Please design the rear cover of a joint motor. z = 0 is the motor carrier's end face; angles start at the arm branch.

The carrier is 100 mm outside with an 85 mm bore. It has six M3 threads on 92.5 mm, every 60° from 30°, and a 3 mm dowel at 180°. The rotor's rear bearing, 42 × 7 mm, lies at z −6 to 1. Wave washers behind it, 36 × 41.5 mm, need 1.5 mm of room and push with 220 N. The windings end at z −3 and are open inside 54 mm.

An encoder ring turns from z 4.5 upward; its 32.6 mm hub reaches down to the bearing. Two read heads at 60° and 120° and a brake at 300° each need two M3 screws, 35 mm out and 9.5 mm to either side. The free half of the motor plug, 9.5 × 5.5 mm with its latch, must pass at 180°, 33 mm out; its socket on the board is 10.5 × 6 mm. Keys must reach screws below, 51.5 mm from the axis, near 0°, 120° and 240°; their heads are 4.5 mm across and must pass too. The carrier has flats 1.5 mm deep there, and the arm's wires and bus plug rise beside the one at 0°.

Yearly need: 900.

The bearing sits lower than the carrier's face, so the plate gets a 50 mm boss that dips inside the windings. Its 42 mm bore holds the bearing, and a 1.5 mm lip with a 36 mm opening backs the wave washers. The encoder's hub turns freely in that opening.

It is turned from 6061-T6. An 84.96 mm spigot centres it in the carrier, and a 100 mm rim, 4 mm thick, lies on the carrier's face. Inside the spigot the plate is 6 mm thick, which gives the M3 screws of brake and read heads their thread.

Then the angular features are milled and drilled. A 13 × 7 mm slot passes the motor plug. Three flats, 1.5 mm deep, let the keys down beside the rim. The dowel hole is 0.1 mm larger than its pin: it clocks the plate, while the spigot centres it.

The part in CadQuery (millimetres):

```python
"""Large end plate. The motor carrier's end face, z = 0 in the brief, lies at z = 31.5 here."""

import math
import cadquery as cq

LEAD, BREAK = 0.5, 0.3  # lead-in chamfer, broken edge
PILOT_PLAY = 0.04
DOWEL_PLAY = 0.1
CLEAR = {2: 2.2, 2.5: 2.7, 3: 3.4, 4: 4.5, 5: 5.5, 6: 6.6, 8: 9}

nose = 63
roller = (35, 95, 15)
cup_length = 34  # size 25 gear
carrier = 100
stator, stack, winding = 85, 18, 7
plate_thick, nest, post_circle = 4, (50, 4), 92.5
bearing, preload, seal = (30, 42, 7), (36, 1.5, 220), (30, 37, 4)
small = 3
mount = (35, 9.5)
lead_circle = 66

PLATE_PILOT = 2
POST_ANGLE, SPACER_ANGLE = 30, 90
BRAKE_ANGLE, MOTOR_HEAD_ANGLE, OUTPUT_HEAD_ANGLE = 300, 120, 60
LEAD_SLOT, CARRIER_FLAT = (13, 7), 1.5  # these let the motor's and the bus's plug through
MOTOR_FOOT_FLATS = 3  # two screws at each of the carrier's flats
PLATE_DOWEL_D, PLATE_DOWEL_ANGLE = 3, 180
MOTOR_LEAD_ANGLE = 180

z_roller = -nose - 3
z_web = z_roller + roller[2]
z_carrier = z_web + cup_length
z_front = z_carrier + seal[2] + 1.5
z_floor = z_front + bearing[2]
z_stack = z_floor + 1 + winding
z_under = z_stack + stack + winding + 1
z_rear = z_under - nest[1]
z_preload = z_rear + bearing[2]
z_plate = z_under + PLATE_PILOT
z_deck = z_plate + plate_thick


def polar(circle, angle):
    return circle / 2 * math.cos(math.radians(angle)), circle / 2 * math.sin(math.radians(angle))


def carrier_flats(body):
    """The key's way down to the motor screws. The wires rise beside the one that faces the branch."""
    return (
        body.faces(">Z").workplane(origin=(0, 0, z_deck))
        .polarArray(carrier / 2, 0, 360, MOTOR_FOOT_FLATS)
        .rect(2 * CARRIER_FLAT, carrier / 2)
        .cutBlind(-plate_thick)
    )


def end_plate():
    """Under its lip nested wave washers preload both rotor bearings, by more than the wave generator's thrust of 170 N.
    A shock can lift the rotor by 0.3 until they lie flat; it has 0.5 of room."""
    lip = z_preload + preload[1]
    r_nest, r_pilot, r_carrier = nest[0] / 2, (stator - PILOT_PLAY) / 2, carrier / 2
    r_bearing, r_lip = bearing[1] / 2, preload[0] / 2
    return (
        cq.Workplane("XZ")
        .polyline([
            (r_nest - BREAK, z_rear),
            (r_nest, z_rear + BREAK),
            (r_nest, z_under),
            (r_pilot - LEAD, z_under),
            (r_pilot, z_under + LEAD),
            (r_pilot, z_plate),
            (r_carrier - BREAK, z_plate),
            (r_carrier, z_plate + BREAK),
            (r_carrier, z_deck - BREAK),
            (r_carrier - BREAK, z_deck),
            (r_lip, z_deck),
            (r_lip, lip),
            (r_bearing, lip),
            (r_bearing, z_rear + BREAK),
            (r_bearing + BREAK, z_rear),
        ])
        .close()
        .revolve(360, (0, 0, 0), (0, 1, 0))
    )


def mount_spots():
    """The two screws of the brake and of each read head."""
    r, side = mount
    half = math.degrees(math.atan2(side, r))
    return [
        polar(2 * math.hypot(r, side), angle + s * half)
        for angle in (BRAKE_ANGLE, MOTOR_HEAD_ANGLE, OUTPUT_HEAD_ANGLE)
        for s in (-1, 1)
    ]


plate = carrier_flats(end_plate())
plate = (
    plate.faces(">Z").workplane(origin=(0, 0, z_deck))
    .polarArray(post_circle / 2, POST_ANGLE, 360, 3).hole(CLEAR[3])
    .polarArray(post_circle / 2, SPACER_ANGLE, 360, 3).hole(CLEAR[3])
    .pushPoints(mount_spots()).hole(small)
    .pushPoints([polar(post_circle, PLATE_DOWEL_ANGLE)]).hole(PLATE_DOWEL_D + DOWEL_PLAY)
    .pushPoints([polar(lead_circle, MOTOR_LEAD_ANGLE)])
    .slot2D(*LEAD_SLOT, angle=MOTOR_LEAD_ANGLE + 90)
    .cutBlind(z_under - z_deck)
)

result = plate
```
